Back half of the case of a small tube reader. Datum: x = 0 in the middle, y = 0 at the seam and positive to the back, z = 0 at the bench.
- Outside flush with a lid 100 x 50 mm. Deck at z = 86, with a window for a block 76 x 20 mm. The block's flange reaches y = 13, with its top at z = 82.3, and carries a 2 mm foam gasket that the deck squeezes to 1.4 mm.
- Front half: tongue 1.1 mm thick, reaching y = 1.5. Its screw bosses are at x = ±42.3, z = 9.5 and 73.5. The lower ones end at y = -7; the upper ones carry a plate whose rear face is at y = -7. Screws 2.2 x 13 mm, from behind.
- Hinge yoke: 47 mm wide, from z = 73.5 up, hidden face at y = 19.6, screws at x = ±3.3, z = 82.1. Its loose pins end at x = ±23.4 and must not escape. Each screw may pull with 300 N.
- Main board: back face at y = 17.6, holes at x = -29 and 33, z = 19 and 46.
- Port bezel, 35.6 x 7.4 x 1.1 mm, in the right wall at y = 14.3, z = 31.5.
- Two M3 nuts, 5.5 mm across flats and 2.4 mm thick, flat on the floor at x = ±25, y = 0, half in each shell. Their screws come from below.
- Rubber feet 0.8 mm thick, stuck on at x = ±38, y = 19.
- Spills at the hinge must stay outside.
- 1,500 a year.

Nearly everything here faces front or back, so I mould the shell in PC-ABS and draw it along y. Only the ports need a slide. Walls are 2.3 mm with 0.5° of draft.

The yoke gets a recess 47.3 mm wide with closed walls 1.6 mm thick. Its ends stand 0.25 mm from the pins and trap them, and a 6 mm wide drain in its lower edge leads water out backward. The two screw holes are blind, 5.4 mm deep, so the hinge has no way through to the boards.

The case screws are only 13 mm long, so four hollow towers reach forward past the seam to y = -7 and carry the heads on floors 2.5 mm thick. Side ribs steady them. Four plain posts take the main board.

At the seam the wall is relieved to leave 0.1 mm round the front half's tongue. The bezel's recess has 0.4 mm of play and a ledge behind it to bond on.

The part in FreeCAD (millimetres):

```python
"""Rear shell."""

import math

import FreeCAD as App
import Part
from FreeCAD import Vector

DRAFT = 0.5  # on the walls of shells and lid
SLOPE = math.tan(math.radians(DRAFT))
REAR = 1
WIDTH, DEPTH, CORNER, WALL = 100, 50, 3.5, 2.3
FOOT_T = 0.8
FOOT_Y = 19
BASE = FOOT_T - FOOT_Y * SLOPE
LEDGE, DECK, STEP = 84.5, 86, 1.4
SEAM, LAP, LAP_T, LAP_PLAY = 0.2, 1.5, 1.1, 0.1
RIB, BURY = 1.2, 0.3  # ribs and bosses begin inside the wall
SCREW_X, SCREW_LOW, SCREW_HIGH = 42.3, 9.5, 73.5
TOWER_D, TOWER_BORE, TOWER_END, TOWER_FLOOR = 7.6, 4.8, -7, 2.5
BOSS_D, PILOT, SCREW_HOLE = 4.8, 1.8, 2.6  # for 2.2 tapping screws
NUT_X, NUT_AF, NUT_T, NUT_HOLE = 25, 5.5, 2.4, 3.4  # M3, for an adapter under the case
NOTCH_Y = 19.6
NOTCH_WALL = 1.6
YOKE_W = 47
YOKE_Z = 73.5
YOKE_PLAY = 0.15
YOKE_SCREW_X, YOKE_SCREW_Z, DRAIN_W, DRAIN_H = 3.3, 82.1, 6, 0.6
BLOCK_L = 76
BLOCK_W = 20
BLOCK_R = 3
WINDOW_PLAY = 0.2
SQUEEZED = 0.7  # what is left of a foam gasket's thickness
DECK_GASKET_T = 2
FLANGE_W = 26
FLANGE_TOP = DECK - WALL - SQUEEZED * DECK_GASKET_T
PORT_Y, PORT_Z, BEZEL_L, BEZEL_W, BEZEL_T, BEZEL_PLAY, BEZEL_LEDGE = 14.3, 31.5, 35.6, 7.4, 1.1, 0.4, 0.7
BEZEL_X = WIDTH / 2 - (PORT_Y + BEZEL_W / 2) * SLOPE - BEZEL_T
BOARD_T = 1.6
MAIN_Y = 16
MAIN_HOLES = [(x, y) for x in (-29, 33) for y in (-12.5, 14.5)]


def outline(y, left, right, low, high, r_low=0, r_high=0):
    """A rectangle parallel to the seam, with radii for its lower and upper corners."""
    corners = []
    for x, z, r, u, v in ((right, low, r_low, 1, -1), (right, high, r_high, 1, 1),
                          (left, high, r_high, -1, 1), (left, low, r_low, -1, -1)):
        center = Vector(x - u * r, y, z - v * r)
        ends = [center + Vector(u * r, 0, 0), center + Vector(0, 0, v * r)]
        if u != v:
            ends.reverse()
        middle = center + Vector(u, 0, v) * (r * math.sqrt(0.5))
        corners.append((r, ends[0], middle, ends[1]))
    edges = []
    for i, (r, start, middle, end) in enumerate(corners):
        if r:
            edges.append(Part.Arc(start, middle, end).toShape())
        edges.append(Part.makeLine(end, corners[(i + 1) % 4][1]))
    return Part.Wire(edges)


def drafted(start, end, left, right, low, high, r_low=0):
    """A block from y = start, where the sizes hold, that narrows toward y = end."""
    inset = abs(end - start) * SLOPE
    tip = outline(end, left + inset, right - inset, low + inset, high - inset, r_low - inset if r_low else 0)
    return Part.makeLoft([outline(start, left, right, low, high, r_low), tip], True, True)


def tub(side, width, low, high, depth, corner=0, start=0):
    """A drafted block from the seam toward one wall, with rounded upright corners."""
    block = drafted(side * start, side * depth, -width / 2, width / 2, low, high)
    if corner:
        upright = [e for e in block.Edges
                   if abs(e.CenterOfMass.y - side * depth) < 0.01 and abs(e.CenterOfMass.x) > 1]
        block = block.makeFillet(corner, upright)
    return block


def shell_outside(side):
    blocks = []
    for inset, low, high, edge in ((0, BASE, LEDGE, 1.2), (STEP, LEDGE - WALL, DECK, 0.6)):
        block = tub(side, WIDTH - 2 * inset, low, high, DEPTH / 2 - inset, CORNER - inset)
        flats = sorted(block.Faces, key=lambda f: f.CenterOfMass.z)
        edges = [e for f in (flats[0], flats[-1]) for e in f.Edges if abs(e.CenterOfMass.y) > 1]
        blocks.append(block.makeFillet(edge, edges))
    return blocks[0].fuse(blocks[1]).removeSplitter()


def room_outline(more=0, y=0):
    inset = WALL - more
    return outline(y, inset - WIDTH / 2, WIDTH / 2 - inset, BASE + inset, DECK - inset, 1.2 + more, 3 + more)


def shell_room(side):
    depth = DEPTH / 2 - WALL
    room = Part.makeLoft([room_outline(), room_outline(-depth * SLOPE, side * depth)], True, True)
    return room.makeFillet(0.8, [e for e in room.Edges if abs(e.CenterOfMass.y - side * depth) < 0.01])


def nut_cage(side):
    """A channel on the floor that traps half of a nut."""
    floor = BASE + WALL
    width = NUT_AF + 2 * RIB + 0.4
    cage = drafted(side * (DEPTH / 2 - WALL / 2), LAP, -width / 2, width / 2, floor - 0.5, floor + NUT_T + 1.9)
    cage = cage.cut(tub(side, 3.4, floor - 0.8, floor + NUT_T + 0.2, DEPTH / 2 - WALL, start=-LAP))
    return cage.cut(Part.makeBox(NUT_AF + 0.2, 4.8, NUT_T + 0.2, Vector(-(NUT_AF + 0.2) / 2, -2.4, floor)))


def post(side, x, z, d, end, tied=True):
    """A drafted boss from the front or rear wall to y = end, tied to the side wall by a rib."""
    root = side * (DEPTH / 2 - WALL + BURY)
    length = abs(end - root)
    boss = Part.makeCone(d / 2 + length * SLOPE, d / 2, length, Vector(x, root, z), Vector(0, -side, 0))
    if tied:
        reach = WIDTH / 2 - WALL + BURY - abs(x)
        left, right = sorted((x, x + reach * x / abs(x)))
        rib_end = root - side * (min(length, abs(root) - LAP) - WALL)
        boss = boss.fuse(drafted(root, rib_end, left, right, z - (RIB + 0.2) / 2, z + (RIB + 0.2) / 2))
    return boss


def deck_window(side):
    return tub(side, BLOCK_L + 2 * WINDOW_PLAY, DECK - WALL - 0.5, DECK + 1, BLOCK_W / 2 + WINDOW_PLAY, BLOCK_R + WINDOW_PLAY, -2 * LAP)


def window_lead_in(side):
    """Lets the deck's edge ride up on its gasket."""
    face = Part.Face(outline(0, -BLOCK_L / 2, BLOCK_L / 2, -BLOCK_W / 2, BLOCK_W / 2, BLOCK_R, BLOCK_R))
    face.rotate(Vector(0, 0, 0), Vector(1, 0, 0), 90)
    face.translate(Vector(0, 0, FLANGE_TOP + DECK_GASKET_T + 0.2))
    return face.extrude(Vector(0, side, -1) * (DECK_GASKET_T / math.sqrt(2)))


def nut_slot(x):
    """Half of the hole under a nut, open to the seam."""
    return Part.makeCylinder(NUT_HOLE / 2, SCREW_LOW, Vector(x, 0, 0))


def sunk(width, low, y):
    """A drafted hollow in the back, open at the top; the sizes hold at its floor, y."""
    more = (DEPTH / 2 - y) * SLOPE
    return drafted(DEPTH / 2, y, -width / 2 - more, width / 2 + more, low - more, DECK + 1)


def rear_hollows():
    """What is sunk into the back: the yoke's recess with its drain and two blind holes, and the screw towers' bores."""
    hollows = [sunk(YOKE_W + 2 * YOKE_PLAY, YOKE_Z, NOTCH_Y), sunk(DRAIN_W, YOKE_Z - DRAIN_H, NOTCH_Y)]
    deep = NOTCH_Y - FLANGE_W / 2 - RIB
    for x in (-YOKE_SCREW_X, YOKE_SCREW_X):
        hollows.append(Part.makeCone(PILOT / 2, PILOT / 2 - deep * SLOPE, deep,
                                     Vector(x, NOTCH_Y, YOKE_SCREW_Z), Vector(0, -1, 0)))
    deep = DEPTH / 2 - TOWER_END - TOWER_FLOOR
    for x in (-SCREW_X, SCREW_X):
        for z in (SCREW_LOW, SCREW_HIGH):
            hollows.append(Part.makeCone(TOWER_BORE / 2 + deep * SLOPE, TOWER_BORE / 2, deep,
                                         Vector(x, DEPTH / 2, z), Vector(0, -1, 0)))
    return hollows


def port_slot(length, width, depth):
    """An upright slot from the bezel's seat, along x."""
    r = width / 2
    h = length / 2 - r
    a = Vector(BEZEL_X, PORT_Y - r, PORT_Z - h)
    b = Vector(BEZEL_X, PORT_Y + r, PORT_Z - h)
    c = Vector(BEZEL_X, PORT_Y + r, PORT_Z + h)
    d = Vector(BEZEL_X, PORT_Y - r, PORT_Z + h)
    curves = [
        Part.Arc(a, Vector(BEZEL_X, PORT_Y, PORT_Z - length / 2), b),
        Part.LineSegment(b, c),
        Part.Arc(c, Vector(BEZEL_X, PORT_Y, PORT_Z + length / 2), d),
        Part.LineSegment(d, a),
    ]
    return Part.Face(Part.Wire([curve.toShape() for curve in curves])).extrude(Vector(depth, 0, 0))


def port_recess():
    return [port_slot(BEZEL_L + 2 * BEZEL_PLAY, BEZEL_W + 2 * BEZEL_PLAY, WALL),
            port_slot(BEZEL_L - 2 * BEZEL_LEDGE, BEZEL_W - 2 * BEZEL_LEDGE, -WALL)]


shell = shell_outside(REAR).cut(shell_room(REAR))
for x in (-NUT_X, NUT_X):
    shell = shell.fuse(nut_cage(REAR).translated(Vector(x, 0, 0)))
shell = shell.removeSplitter()
shell = shell.cut(Part.Face(room_outline(LAP_T + LAP_PLAY)).extrude(Vector(0, LAP + SEAM, 0)))
shell = shell.cut(deck_window(REAR)).cut(window_lead_in(REAR))
for x in (-NUT_X, NUT_X):
    shell = shell.cut(nut_slot(x))
shell = shell.removeSplitter()

# Closed walls round the yoke's recess, and the bosses for its screws
for x, width, low, y in ((0, YOKE_W + 2 * (YOKE_PLAY + NOTCH_WALL), YOKE_Z - NOTCH_WALL, NOTCH_Y - NOTCH_WALL),
                         *[(s * YOKE_SCREW_X, BOSS_D, YOKE_SCREW_Z - BOSS_D / 2, FLANGE_W / 2 + 0.3) for s in (-1, 1)]):
    shell = shell.fuse(drafted(DEPTH / 2 - WALL + BURY, y, x - width / 2, x + width / 2, low, LEDGE, NOTCH_WALL))

for x in (-SCREW_X, SCREW_X):
    for z in (SCREW_LOW, SCREW_HIGH):
        shell = shell.fuse(post(REAR, x, z, TOWER_D, TOWER_END))
        shell = shell.cut(Part.makeCylinder(SCREW_HOLE / 2, TOWER_FLOOR, Vector(x, TOWER_END, z), Vector(0, 1, 0)))

seat = MAIN_Y + BOARD_T
deep = DEPTH / 2 - 0.7 * WALL - seat
for x, y in MAIN_HOLES:
    shell = shell.fuse(post(REAR, x, PORT_Z + y, BOSS_D, seat, tied=False))
    shell = shell.cut(Part.makeCone(PILOT / 2, PILOT / 2 - deep * SLOPE, deep,
                                    Vector(x, seat, PORT_Z + y), Vector(0, 1, 0)))
shell = shell.removeSplitter()

for hollow in rear_hollows() + port_recess():
    shell = shell.cut(hollow)

result = shell.removeSplitter()
Part.show(result)
```
